- Fixed stop for a swinging arm that carries a gearmotor; it limits the swing both ways and keeps the arm from tilting off its level.
- Datum: the back face of the supporting plate, on the axis of the post.
- Plate: 3.4 mm thick, with one M3 thread right through.
- Arm: 6 mm thick, its near face 15.1 mm from the plate. Its curved slot is 5.4 mm wide and moves 4 mm past the post.
- The slot's ends strike the post; the arm must slide freely between them.
- Load: 77 N sideways, 18 mm from the plate, each time the arm is pulled in.
- Greased on assembly; damp, unheated tail of an aircraft.
- 300 a year.

The slot decides the neck: 5 mm across leaves 0.4 mm of play in 5.4 mm. The neck is 6.4 mm long for a 6 mm arm, so a washer can be clamped on its end without pinching the arm.

Below it the body is 10 mm across and 14.9 mm long. Its shoulder stops 0.2 mm short of the arm. The wide foot matters because one M3 screw, through a 3.1 mm bore, holds everything: 77 N × 18 mm tips the post about an edge 5 mm out, so about 280 N of clamping keeps it from tipping. Sliding asks for more: at a friction of 0.15, 77 N takes about 510 N of clamping. Tighten the screw to 0.6 N m, which gives about 1000 N.

At the shoulder the hollow neck sees 77 × 3.2 mm, or about 24 MPa. Stainless 303 turns easily and doesn't rust where the arm rubs. The post is turned and drilled from bar in one go, then faced to length.

The model, in CadQuery:

```python
"""Guide post."""

import cadquery as cq

LEAD_IN = 0.3
FLOAT = 0.4  # where sheet or drilled holes are in the stack
PLATE_T = 3.42
ROCKER_FRONT, ROCKER_T = -18.5, 6
HUB_FRONT = -ROCKER_FRONT - PLATE_T - FLOAT / 2
GUIDE_D = 10
GUIDE_NECK_D = 5
GUIDE_BORE = 3.1
GUIDE_BODY_L, GUIDE_NECK_L = HUB_FRONT, ROCKER_T + FLOAT

post = (
    cq.Workplane("XY")
    .circle(GUIDE_D / 2)
    .extrude(GUIDE_BODY_L)
    .faces(">Z")
    .edges()
    .chamfer(LEAD_IN)
    .faces(">Z")
    .workplane()
    .circle(GUIDE_NECK_D / 2)
    .extrude(GUIDE_NECK_L)
    .faces(">Z")
    .edges()
    .chamfer(LEAD_IN)
    .faces(">Z")
    .workplane()
    .hole(GUIDE_BORE)
)

result = post
```
